A bench-top orbital shaker needs a cover over the top, front and back of its drive. Separate plates close the ends. Datum: middle of the bottom panel's upper face; x right, y back, z up.

- End plates' outer faces: x = ±147.5 mm.
- Panel's upright rims: up to z = 9, outer faces at y = ±138.5.
- Moving drive plate's top: z = 51.5. Tray's underside: z = 62.
- Four 12 mm stand-offs pass through, circling on 20 mm diameter about (±110, −59) and (±110, 65). Drips must stay out.
- Controls face forward, 51° from horizontal, at y = −124, z = 32.3: dial grommet (14 mm hole, 1 mm panel) at x = 19, 21.7 mm bezel at 78, 3 mm lamp at 101. The dial needs a fixed mark.
- M12 socket, flats 11 mm apart, in a 69° rear face at (100, 133.5, 29.3).
- Carrying: 6.0 kg × 9.8 = 59 N.
- Wiped with water or ethanol; 1,500 a year.

Drips and moving stand-offs meet at the top, so the openings matter most. Each stand-off sweeps 12 + 20 = 32 mm; a 37 mm opening leaves 2.5 mm all round. A collar raised 2 mm makes liquid on the top run round it, and still ends 5 mm below the tray.

The cover is one strip of 1 mm DC01 steel, the thickness the dial's grommet takes. A turret punch makes the holes and collars with no large die, which suits 1,500 a year. Four parallel bends then form it without a seam across the top. Powder coating protects it from wiping.

The top's underside clears the drive plate by 2.5 mm. The front and back start with upright lips 12.5 mm high, because slopes starting at the panel would run into its rims.

The socket's hole has flats 11.2 mm apart, so the socket can't turn. The dial's mark is a pip pushed up 0.5 mm without piercing the sheet, so it can't leak. The 22 mm bezel hole stays over 13 mm from the bends.

The model, in build123d:

```python
"""Housing."""

import math
from build123d import *

UP = (Align.CENTER, Align.CENTER, Align.MIN)
WIDTH, DEPTH, HEIGHT, SHEET = 295, 280, 55, 1
LIP, FRONT_ANGLE, BACK_ANGLE = 12.5, 51, 69
BEND_R, TOP_R = 1, 6  # inside radii
OPENING, COLLAR_D, COLLAR_H = 37, 42, 2  # raised openings shed drips
CONTROLS_UP, DIAL_X, BUTTON_X, LAMP_X = 25.5, 19, 78, 101  # up the slope, and across it
CONTROL_HOLE, DIAL_HOLE, LAMP_HOLE, INDEX_D, INDEX_H = 22, 14, 3.5, 2.5, 0.5  # behind the controls
SOCKET_X = 100
SOCKET_UP = 18
SOCKET_HOLE, SOCKET_FLATS = 12.2, 11.2  # a double D, in which the M12 socket can't turn
ORBIT_Y = 3
STANDOFFS = [(x, ORBIT_Y + y) for x in (-110, 110) for y in (-62, 62)]
TICK_R = 14
ZERO_AT = -15
FRONT_RUN, BACK_RUN = ((HEIGHT - LIP) / math.tan(math.radians(a)) for a in (FRONT_ANGLE, BACK_ANGLE))
SLOPE = Location((0, -DEPTH / 2, LIP), (FRONT_ANGLE, 0, 0)) * Pos(0, CONTROLS_UP)
INDEX_AT = (DIAL_X + TICK_R * math.cos(math.radians(ZERO_AT)), TICK_R * math.sin(math.radians(ZERO_AT)))
REAR = Pos(SOCKET_X, DEPTH / 2, LIP) * Rot(Z=180) * Rot(X=BACK_ANGLE) * Pos(0, SOCKET_UP)


def housing_side(inset):
    """The housing seen from the side (y, z): its outside, or with inset = SHEET its inside."""
    y = DEPTH / 2
    with BuildSketch() as side:
        Polygon((-y, -LIP), (y, -LIP), (y, LIP), (y - BACK_RUN, HEIGHT), (FRONT_RUN - y, HEIGHT), (-y, LIP), align=None)
        _, lips, tops = side.vertices().group_by(Axis.Y)
        fillet(tops, TOP_R + SHEET)
        fillet(lips, BEND_R + SHEET)
        if inset:
            offset(amount=-inset)
        split(bisect_by=Plane.XZ, keep=Keep.BOTTOM)
    return side.sketch


with BuildPart() as housing:
    with BuildSketch(Plane.YZ):
        add(housing_side(0))
        add(housing_side(SHEET), mode=Mode.SUBTRACT)
    extrude(amount=WIDTH / 2, both=True)
    for z, mode in ((HEIGHT, Mode.ADD), (HEIGHT - SHEET, Mode.SUBTRACT)):
        with Locations(*[(x, y, z) for x, y in STANDOFFS]):
            Cone(COLLAR_D / 2 + COLLAR_H, COLLAR_D / 2, COLLAR_H, align=UP, mode=mode)
    with Locations(*[(x, y, HEIGHT + COLLAR_H) for x, y in STANDOFFS]):
        Hole(OPENING / 2, SHEET)
    for x, d in ((DIAL_X, DIAL_HOLE), (BUTTON_X, CONTROL_HOLE), (LAMP_X, LAMP_HOLE)):
        with Locations(SLOPE * Pos(x, 0)):
            Hole(d / 2, 2 * SHEET)
    for z, mode in ((0, Mode.ADD), (-SHEET, Mode.SUBTRACT)):
        with Locations(SLOPE * Pos(*INDEX_AT, z)):
            Cylinder(INDEX_D / 2, INDEX_H, align=UP, mode=mode)  # the half-sheared pip that the clear dial's scale is read against
    with BuildSketch(REAR):
        Circle(SOCKET_HOLE / 2)
        Rectangle(2 * SOCKET_HOLE, SOCKET_FLATS, mode=Mode.INTERSECT)
    extrude(amount=-2 * SHEET, mode=Mode.SUBTRACT)

result = housing.part
```
